Between the lead nut and the moving table of a small positioning stage sits a bracket that passes on 40 N of thrust both ways and also acts as the end stop, with an estimated 200 N at impact. Its origin lies on the screw's axis, in its own middle plane: the nut's steel sleeve enters along the axis with a nose of 10.64 mm (js6), 5.5 mm long, behind a 12 mm shoulder, and the table has a keyway 6.1 wide, between z 7.2 and 8, with M3 screws coming down at y ±7. Stop faces stand 11 mm to either side at mid-travel, between z -6.5 and -8.3 and 7.5 mm wide, and must be met after 8 mm; guide rails at y ±10 and, below z 2.5, a plate at y 8.5 limit the width. Make 500 a year.

The sleeve must stand square to the travel, so I mill face, outline and bore in one set-up, from 6061-T6.

A thickness of 6 mm fits the keyway with 0.1 mm of play and meets the stop faces after 8 mm. The bore is 10.6 mm H6, so the nose is 0.024 to 0.046 mm tight and needs no screw of its own.

Ears 19 mm wide take the M3 threads. They start 3.5 mm above the axis, over the plate; below them the body is 13 mm wide. It tapers to a toe 5 mm wide at z -8, which clears the stop pocket's floor by 0.3 mm. The toe meets the stop with about 7.5 mm², so 200 N gives just under 30 MPa.

The walls are thin: 1.2 mm beside the bore, and about 0.55 mm between the bore and the M3 threads. Pressing the sleeve in needs a trial before the first batch.

The part in FreeCAD (millimetres):

```python
"""Nut bracket."""

import math

import FreeCAD as App
import Part
from FreeCAD import Vector

AXIS_Z = 12  # of the lead screw
GUIDE_Z = 15
CORNER_R = 0.4
LEAD_IN = 0.3
SMALL_BREAK = 0.2
THREAD_MOUTH = 0.1
PITCH = {2: 0.4, 2.5: 0.45, 3: 0.5}  # ISO metric coarse
RAIL_H = 6
CARRIAGE_Z = GUIDE_Z + RAIL_H / 2
UNDERCUT_H = 2
BRACKET_X, BRACKET_SCREW_Y = -19, 7
BRACKET_SCREWS = [(BRACKET_X, way * BRACKET_SCREW_Y) for way in (-1, 1)]
BRACKET_T = 6
BRACKET_W, BRACKET_BODY_W, BRACKET_TOE_W, BRACKET_R = 19, 13, 5, 1.6
BRACKET_TOP, BRACKET_EAR_Z, BRACKET_KNEE, BRACKET_DROP = CARRIAGE_Z + UNDERCUT_H - AXIS_Z, 3.5, -3, 8
BRACKET_BORE, BRACKET_THREAD, BRACKET_DRILLED = 10.6, 6, 6.8  # tapped right through the ears
DOWN = Vector(0, 0, -1)


def point_length(d):
    """Length of a twist drill's 118 degree point."""
    return d / 2 / math.tan(math.radians(59))


def both_sides(half):
    """A symmetric outline from its right half."""
    return half + [(-u, v) for u, v in reversed(half)]


def plain_hole(shape, mouth, direction, d, depth, lead_in=LEAD_IN):
    """Sinks a hole with a chamfered mouth into the shape."""
    shape = shape.cut(Part.makeCylinder(d / 2, depth, mouth, direction))
    if lead_in:
        shape = shape.cut(Part.makeCone(d / 2 + lead_in, d / 2, lead_in, mouth, direction))
    return shape


def blind_thread(shape, mouth, d, depth, drilled):
    """Sinks a tapped hole, with its core hole and drill point, down into the shape."""
    core = d - PITCH[d]
    shape = plain_hole(shape, mouth, DOWN, d, depth, THREAD_MOUTH)
    shape = plain_hole(shape, mouth, DOWN, core, drilled, 0)
    return shape.cut(Part.makeCone(core / 2, 0, point_length(core), mouth + DOWN * drilled, DOWN))


BRACKET = both_sides([(BRACKET_TOE_W / 2, -BRACKET_DROP), (BRACKET_BODY_W / 2, BRACKET_KNEE), (BRACKET_BODY_W / 2, BRACKET_EAR_Z),
                      (BRACKET_W / 2, BRACKET_EAR_Z), (BRACKET_W / 2, BRACKET_TOP)])
BRACKET_RADII = [BRACKET_R if (abs(y), z) == (BRACKET_BODY_W / 2, BRACKET_EAR_Z) else CORNER_R for y, z in BRACKET]

outline = Part.makePolygon([Vector(-BRACKET_T / 2, y, z) for y, z in BRACKET + BRACKET[:1]])
bracket = Part.Face(outline).extrude(Vector(BRACKET_T, 0, 0))
for (y, z), r in zip(BRACKET, BRACKET_RADII):
    corner = Vector(0, y, z)
    bracket = bracket.makeFillet(r, [e for e in bracket.Edges if (e.CenterOfMass - corner).Length < 1e-4])
bracket = bracket.makeChamfer(SMALL_BREAK, [e for e in bracket.Edges if abs(abs(e.CenterOfMass.x) - BRACKET_T / 2) < 1e-4])

bracket = plain_hole(bracket, Vector(-BRACKET_T / 2, 0, 0), Vector(1, 0, 0), BRACKET_BORE, BRACKET_T, SMALL_BREAK)
for _, y in BRACKET_SCREWS:
    bracket = blind_thread(bracket, Vector(0, y, BRACKET_TOP), 3, BRACKET_THREAD, BRACKET_DRILLED)

result = bracket
Part.show(result)
```
